Lower half of a robotic mower's sealed chassis; 10,000 a year, outdoors, IP45. Datum: ground under the drive axle, x forward, z up, mm.
- Cover: joint at z 152, on a hollow 4 mm cord.
- Gearmotor flanges: y ±182, z 112.5; bore 50, screws 54 × 44. Wheel load 70 N.
- Casters (397, ±124): two 22 × 7 bearings, z 116 to 152, outside the seal.
- Battery 72 × 116 × 60, centre x −14, base z 66, from below, with a top plug at (−30, 40), whose leads, 5 and 2.4 mm, pass up through a grommet of 8 mm bore in a 12 mm hole; hatch screws ±47.5, ±42 from its centre, z 60.
- Cutter at x 190: opening 116; seal clamp z 120, six screws on 130. Its 270 mm shield rises to z 92.
- Rods, 8 mm, (112, ±48), from z 101; they end the cutter's descent at z 118, 600 N.
- Screw bearing 19 × 6: (98, 0), z 112. Tower screws (68 and 114, ±78), z 125.
- Board studs around (402, 0) and (82, 36), z 120; board-holder screws (−82, ±126), z 77.
- Switch 19 and vent 12: (−45, ±115).
- Tyres begin at y ±204.

The tub ties every drive to one datum and keeps water out, so it is one injection moulding in PP-GF30, which is stiff and takes up hardly any water. Walls are 3 mm, drafted 1.5 degrees and parted at the rim.

The floor has two levels. At the rear it lies at z 60, under the battery. In front it rises to z 108, 16 mm over the raised blade shield, and a well lifts the seal clamp to z 120. The battery bay is a box inside the tub, with a turret for the plug, so opening it leaves the board space shut but for the grommet in the turret's roof. There the leads leave about 26 mm² of the bore open, so the hatch may be opened only in the dry.

The rim carries a groove 5 mm wide and 3 mm deep, which squeezes the 4 mm cord by a quarter. Fourteen screw bosses, each on a gusset, stand outside it. The caster bosses also stand outside, on three ribs each.

Bearing seats have twelve crush ribs, which take up moulding scatter. The rods' bosses rise to z 118 and stop the cutter directly.

The model, in CadQuery:

```python
"""Tub."""

import math
import cadquery as cq

WALL = 3
RIB = 1.6  # at its tip
DRAFT = 0.6  # ribs, bosses and pockets
WALL_DRAFT = 1.5
BOSS = 8.6
PILOT = 3.3
PILOT_DEPTH = 14
SMALL_BOSS = 6
SMALL_PILOT = 2.3
LEAD_IN = 0.6  # at the mouths of seats
GASKET_SET = 1.6
TUB = [(-108, 168), (58, 168), (104, 134), (348, 134), (372, 72), (436, 72)]
TUB_CORNER, TUB_ROUND, RIM, REAR_FLOOR, FRONT_FLOOR, FLOOR_STEP = 20, 7, 152, 60, 108, 46
GROOVE = 5
GROOVE_DEPTH = 3
RIM_FLANGE = 8
RIM_SCREWS = [(x, s * y) for x, y in ((-122, 70), (-70, 182), (50, 182), (150, 148), (250, 148), (330, 148), (414, 86)) for s in (1, -1)]
FLOOR_RIBS = (150, 230, 290, 330)
LOOM_FORKS, LOOM_Y, LOOM_SLOT = FLOOR_RIBS[::2], 112, (4.4, 130, 146)  # the looms' slots: width, floor, top
MAIN_BUTTON = (19, 22, 15, 22)  # barrel, head, button, nut
BATTERY, BATTERY_X, BATTERY_Z, BAY_TOP = (72, 116, 60), -14, 66, 131  # six cells in series, three in parallel
BAY = [(BATTERY_X + side * (BATTERY[0] / 2 + 0.6), BATTERY[1] / 2 + 0.6) for side in (-1, 1)]
BAY_LEAD = (-30, 40)
PLUG_ROOM = 17
PLUG_ROOM_TOP = 146
HATCH_SCREWS = [(BATTERY_X + dx, y) for dx in (47.5, -47.5) for y in (42, -42)]
MAIN_SWITCH, VENT, VENT_D = (-45, 115), (-45, -115), 12
GROMMET = (8, 12, 16, 2)  # bore, hole, flange, flange's thickness
HOLDER_FEET, HOLDER_FOOT_Z = [(-82, y) for y in (126, -126)], 77
LOOP_BOARD_AT = (402, 0, 120)
LOOP_HOLES = [(x, y) for x in (-20, 20) for y in (-28, 28)]
HALL_HOLES = [(-15, 0), (15, 0)]
WHEEL_R = 112.5
MOTOR_Y = 182
FLANGE_SCREWS = (54, 44)
FLANGE_BORE = 50
CASTERS = [(397, y) for y in (124, -124)]
CASTER_BOSS_Z = 116
B608, B626 = (8, 12.5, 22, 7), (6, 10.2, 19, 6)  # bore, inner ring, outside, width
BEARING_WALL, BEARING_GRIP = 2.7, 0.2  # twice what a moulded seat strays
CRUSH_RIBS, CRUSH_RIB, CRUSH_RELIEF = 12, 1.4, 0.3  # count, width, and the bore's clearance between them
CUT_X = 190
CUT_RANGE = (20, 60)
CUP_EARS = 98
WELL_R, WELL_EYE, WELL_TOP, WELL_PCD, WELL_SCREWS = 74, 58, 120, 130, 6
RODS = [(112, y) for y in (48, -48)]
ROD = 8
ROD_Z = 101
ROD_GRIP = 0.05
SCREW_X = 98
SCREW_BEARINGS = (112, 192.2)
TOWER_FOOT_Z = 125
TOWER_SCREWS = [(x, y) for x in (68, 114) for y in (78, -78)]
HOME, HOME_Z = (82, 36), 120


def grown(height, draft):
    return abs(height) * math.tan(math.radians(draft))


def peg(d, root, tip, draft=DRAFT):
    """A round boss, or a core pin, along z: d across at its tip, and wider toward its root."""
    start, way = cq.Vector(0, 0, root), cq.Vector(0, 0, tip - root)
    if not draft:
        return cq.Solid.makeCylinder(d / 2, abs(tip - root), start, way)
    return cq.Solid.makeCone(d / 2 + grown(tip - root, draft), d / 2, abs(tip - root), start, way)


def rod(d, start, end):
    return peg(d, start, end, 0)


def pilot(mouth, end, d=PILOT):
    """The cored hole that a screw forms its thread in."""
    return peg(d - 2 * grown(end - mouth, DRAFT), mouth, end)


def stud(root, tip, d=BOSS, hole=PILOT):
    """A screw boss, cored down to its root."""
    return peg(d, root, tip).cut(pilot(tip, root, hole))


def small_stud(root, tip):
    return stud(root, tip, SMALL_BOSS, SMALL_PILOT)


def copies(shapes, spots=((0, 0),)):
    """All these shapes at each of the spots."""
    places = [spot if isinstance(spot, cq.Location) else cq.Location(cq.Vector(*spot)) for spot in spots]
    return cq.Workplane().newObject([shape.moved(place) for place in places for shape in shapes])


def rounded(corners, radii):
    """A closed outline through points in a plane, with a radius for each corner."""
    turns = []
    for k, (corner, r) in enumerate(zip(corners, radii)):
        back, on = (corners[k - 1] - corner).normalized(), (corners[(k + 1) % len(corners)] - corner).normalized()
        half = back.getAngle(on) / 2
        turns.append([corner + back * (r / math.tan(half)), corner + (back + on).normalized() * (r / math.sin(half) - r),
                      corner + on * (r / math.tan(half))])
    edges = []
    for turn, following in zip(turns, turns[1:] + turns[:1]):
        edges += [cq.Edge.makeThreePointArc(*turn), cq.Edge.makeLine(turn[-1], following[0])]
    return cq.Wire.assembleEdges(edges)


def pad(x0, x1, y0, y1, root, tip, draft=DRAFT):
    """A block, rib or pocket along z: these sizes at its tip, and wider toward its root."""
    def level(z, more):
        corners = [(x0 - more, y0 - more, z), (x1 + more, y0 - more, z), (x1 + more, y1 + more, z), (x0 - more, y1 + more, z)]
        return cq.Wire.makePolygon([cq.Vector(*p) for p in corners], close=True)
    return cq.Solid.makeLoft([level(root, grown(tip - root, draft)), level(tip, 0)], True)


def rib(start, end, root, tip, thick=RIB):
    """A rib from one point of the plan to another."""
    way = cq.Vector(*end) - cq.Vector(*start)
    place = cq.Location(cq.Vector(*start), cq.Vector(0, 0, 1), math.degrees(math.atan2(way.y, way.x)))
    return pad(0, way.Length, -thick / 2, thick / 2, root, tip).moved(place)


def mirrored(half):
    """A whole outline from its left half."""
    return [*half, *((x, -y) for x, y in reversed(half) if y)]


def inset(corners, by):
    """An outline that runs clockwise, moved inward."""
    normals = [(b - a).cross(cq.Vector(0, 0, 1)).normalized() for a, b in zip(corners, corners[1:] + corners[:1])]
    return [p + (m + n) * (by / (1 + m.dot(n))) for p, m, n in zip(corners, normals[-1:] + normals, normals)]


def contour(half, radius, more, z):
    """A symmetric outline with round corners, grown by so much, at a height."""
    points = [cq.Vector(x, y, z) for x, y in mirrored(half)]
    convex = [(b - a).cross(c - b).z < 0 for a, b, c in zip(points[-1:] + points, points, points[1:] + points[:1])]
    return rounded(inset(points, -more), [radius + (more if out else -more) for out in convex])


def tray(half, radius, more, at, start, end, slope=0):
    """A prism on such an outline: grown by `more` at the height `at`, and widening upward at `slope` degrees."""
    return cq.Solid.makeLoft([contour(half, radius, more + (z - at) * math.tan(math.radians(slope)), z) for z in (start, end)], True)


def polar(radius, count, start=0):
    return [(radius * math.cos(a), radius * math.sin(a)) for a in (math.radians(start + 360 * k / count) for k in range(count))]


FLANGE_HOLES = [(sx * FLANGE_SCREWS[0] / 2, sy * FLANGE_SCREWS[1] / 2) for sx in (1, -1) for sy in (1, -1)]
WELL_HOLES = [(CUT_X + x, y) for x, y in polar(WELL_PCD / 2, WELL_SCREWS, 30)]
AXLE_PLACES = [cq.Location(cq.Vector(0, side * MOTOR_Y, WHEEL_R), cq.Vector(1, 0, 0), -side * 90) for side in (1, -1)]


def shifted(points, by):
    return [(x + by[0], y + by[1]) for x, y in points]


def nearest_wall(point, more):
    """The point of the tub's outline, grown by so much, that is nearest."""
    spot, feet = cq.Vector(*point), []
    for edge in contour(TUB, TUB_CORNER, more, 0).Edges():
        if edge.geomType() == "CIRCLE":
            center = edge.arcCenter()
            foot = center + (spot - center).normalized() * edge.radius()
        else:
            start, way = edge.startPoint(), (edge.endPoint() - edge.startPoint()).normalized()
            foot = start + way * (spot - start).dot(way)
        if edge.distance(cq.Vertex.makeVertex(foot.x, foot.y, foot.z)) < 1e-4:
            feet.append(foot)
    nearest = min(feet, key=lambda foot: (foot - spot).Length)
    return nearest.x, nearest.y


def tub_hull(less):
    """The tub's outside, or with its wall taken off, the room inside it."""
    def round_floors(edge):
        middle = edge.Center()
        step_seam = abs(middle.y) < 1 and 0 < middle.x < FLOOR_STEP + 10 and middle.z > REAR_FLOOR + less + 1
        return edge.BoundingBox().zmax < RIM - 1 and not step_seam

    return (
        cq.Workplane(obj=tray(TUB, TUB_CORNER, -less, RIM, REAR_FLOOR + less, RIM, WALL_DRAFT))
        .cut(pad(FLOOR_STEP - less, 500, -200, 200, 0, FRONT_FLOOR + less, draft=WALL_DRAFT))
        .edges(cq.selectors.NearestToPointSelector((FLOOR_STEP - less, 0, FRONT_FLOOR + less)))
        .fillet(TUB_ROUND - WALL + less)
        .edges().filter(round_floors)
        .fillet(TUB_ROUND - less)
    )


def seat(d, floor, mouth):
    """A bore with a lead-in at its mouth."""
    way = math.copysign(LEAD_IN, mouth - floor)
    return (
        cq.Workplane("XZ")
        .polyline([(0, floor), (d / 2, floor), (d / 2, mouth - way), (d / 2 + LEAD_IN * 0.6, mouth), (0, mouth)])
        .close()
        .revolve(360, (0, 0, 0), (0, 1, 0))
        .val()
    )


def bearing_seat(bearing, floor, mouth):
    """A drafted bore with crush ribs, which take up the scatter of a moulding without cracking it."""
    d, pitch = bearing[2], 360 / CRUSH_RIBS
    half = math.degrees(CRUSH_RIB / d)
    star = [polar(r, 1, k * pitch + side * half)[0] for k in range(CRUSH_RIBS) for r, side in ((d / 4, -1), (d, -1), (d, 1), (d / 4, 1))]
    ribs = cq.Workplane("XY", origin=(0, 0, floor)).polyline(star).close().extrude(mouth - floor).val()
    return seat(d - BEARING_GRIP, floor, mouth).fuse(peg(d + CRUSH_RELIEF, mouth, floor).cut(ribs))


rear, front, channel = REAR_FLOOR + WALL, FRONT_FLOOR + WALL, RIM - GROOVE_DEPTH - WALL
pad_root = TUB[0][1] - MOTOR_Y - 6

# The channel round its rim, with an ear and a gusset at each screw
tub = (
    tub_hull(0)
    .union(tray(TUB, TUB_CORNER, RIM_FLANGE, RIM, channel, RIM, 1))
    .union(copies([peg(BOSS, RIM, RIM - 17)], RIM_SCREWS))
    .union(copies([rib(nearest_wall(spot, -2), spot, RIM, RIM - 15, 2.4) for spot in RIM_SCREWS]))
)

# A pad for each gearmotor's flange
flange_bosses = copies([peg(BOSS, pad_root, 0)], FLANGE_HOLES).vals()
flange_ribs = [rib((x * 0.77, y * 0.77), (x, y), pad_root, -GASKET_SET - 1) for x, y in FLANGE_HOLES]
tub = tub.union(copies([peg(FLANGE_BORE + 7.4, pad_root, -GASKET_SET), *flange_bosses, *flange_ribs], AXLE_PLACES))

# The casters' ribbed bosses stand outside the seal
for x, y in CASTERS:
    side = math.copysign(1, y)
    roots = [nearest_wall(spot, -2) for spot in ((x - 50, y + side * 2), (x - 30, y - side * 36), (x + 2, y - side * 50))]
    web = cq.Workplane("XY", origin=(0, 0, RIM)).polyline([*roots, (x + 9, y), (x, y + side * 11)]).close().extrude(-WALL)
    tub = (
        tub.union(web)
        .union(copies([rib(root, (x, y), RIM - 1, CASTER_BOSS_Z + 6, 2.4) for root in roots]))
        .union(copies([peg(B608[2] + 2 * BEARING_WALL, RIM, CASTER_BOSS_Z)], [(x, y)]))
    )

groove = tray(TUB, TUB_CORNER, GROOVE, RIM - GROOVE_DEPTH, RIM - GROOVE_DEPTH, RIM).cut(tray(TUB, TUB_CORNER, 0, RIM, channel, RIM))
flange_pilots = copies([pilot(0, -PILOT_DEPTH + 1)], FLANGE_HOLES).vals()
tub = (
    tub.cut(tub_hull(WALL))
    .cut(groove)
    .cut(copies([pilot(RIM, RIM - PILOT_DEPTH)], RIM_SCREWS))
    .cut(copies([peg(FLANGE_BORE, 0, pad_root - 2), *flange_pilots], AXLE_PLACES))
    .cut(copies([bearing_seat(B608, CASTER_BOSS_Z + B608[3], CASTER_BOSS_Z), bearing_seat(B608, RIM - B608[3], RIM),
                 peg(B608[2] - 2.8, RIM, CASTER_BOSS_Z)], CASTERS))
)

# The battery's bay opens downward
tub = (
    tub.union(tray(BAY, 3, WALL, BAY_TOP, REAR_FLOOR + 1, BAY_TOP + WALL, -1))
    .cut(tray(BAY, 3, 0, BAY_TOP, REAR_FLOOR, BAY_TOP, -1))
    .union(copies([rib((BAY[0][0] - 1, y), (BAY[1][0] + 1, y), BAY_TOP + 1, BATTERY_Z + BATTERY[2]) for y in (-52, -22, 22, 52)]))
    .union(copies([peg(PLUG_ROOM + 5.4, BAY_TOP + 1, PLUG_ROOM_TOP + WALL, 1)], [BAY_LEAD]))
    .cut(copies([peg(PLUG_ROOM, BAY_TOP, PLUG_ROOM_TOP, 1)], [BAY_LEAD]))
    .union(copies([peg(BOSS, rear - 1, REAR_FLOOR + 16)], HATCH_SCREWS))
    .cut(copies([pilot(REAR_FLOOR, REAR_FLOOR + 13)], HATCH_SCREWS))
)

# The raised well that the cutting unit hangs through
tub = (
    tub.union(copies([peg(2 * WELL_R, front - 1, WELL_TOP, WALL_DRAFT)], [(CUT_X, 0)]))
    .cut(copies([peg(2 * (WELL_R - WALL), FRONT_FLOOR, WELL_TOP - WALL, WALL_DRAFT), rod(2 * WELL_EYE, FRONT_FLOOR, WELL_TOP)],
                [(CUT_X, 0)]))
    .union(copies([peg(BOSS, WELL_TOP - 1, WELL_TOP - 16)], WELL_HOLES))
    .cut(copies([pilot(WELL_TOP, WELL_TOP - 13)], WELL_HOLES))
)

# Seats for the height drive; the rods' bosses end the cutter's way down
screw_seat = peg(B626[2] + 2 * BEARING_WALL, front - 1, SCREW_BEARINGS[0] + B626[3]).cut(
    bearing_seat(B626, SCREW_BEARINGS[0], SCREW_BEARINGS[0] + B626[3]), rod(B626[2] - 3, front - 1, RIM))
tub = (
    tub.union(copies([peg(ROD + 6, front - 1, CUT_RANGE[0] + CUP_EARS), peg(ROD + 6, front - 1, ROD_Z - WALL)], RODS))
    .cut(copies([seat(ROD - ROD_GRIP, ROD_Z, CUT_RANGE[0] + CUP_EARS)], RODS))
    .union(copies([screw_seat], [(SCREW_X, 0)]))
)
for spots, boss in ((TOWER_SCREWS, stud(front - 1, TOWER_FOOT_Z)), (HOLDER_FEET, stud(rear - 1, HOLDER_FOOT_Z)),
                    (shifted(LOOP_HOLES, LOOP_BOARD_AT), small_stud(front - 1, LOOP_BOARD_AT[2])),
                    (shifted(HALL_HOLES, HOME), small_stud(front - 1, HOME_Z))):
    tub = tub.union(copies([boss], spots))

# Ribs across the front floor
for x in FLOOR_RIBS:
    inner, outer = max((WELL_R - 1) ** 2 - (x - CUT_X) ** 2, 0) ** 0.5, TUB[2][1] - WALL + 0.5
    spans = [(inner, outer), (-inner, -outer)] if inner else [(-outer, outer)]
    tub = tub.union(copies([rib((x, y0), (x, y1), front - 1, front + 7) for y0, y1 in spans]))

# Forks that carry the looms along the walls
wide, floor, top = LOOM_SLOT
forks = [
    rib((x, side * (LOOM_Y - 8)), (x, side * (TUB[2][1] - WALL + 0.4)), front - 1, top)
    .cut(pad(x - WALL, x + WALL, side * LOOM_Y - wide / 2, side * LOOM_Y + wide / 2, top, floor))
    for x in LOOM_FORKS for side in (1, -1)
]
tub = tub.union(copies(forks))

for spot, d, z in ((MAIN_SWITCH, MAIN_BUTTON[0] + 0.2, REAR_FLOOR), (VENT, VENT_D, REAR_FLOOR), (BAY_LEAD, GROMMET[1], PLUG_ROOM_TOP)):
    tub = tub.cut(copies([rod(d, z, z + WALL)], [spot]))

result = tub
```
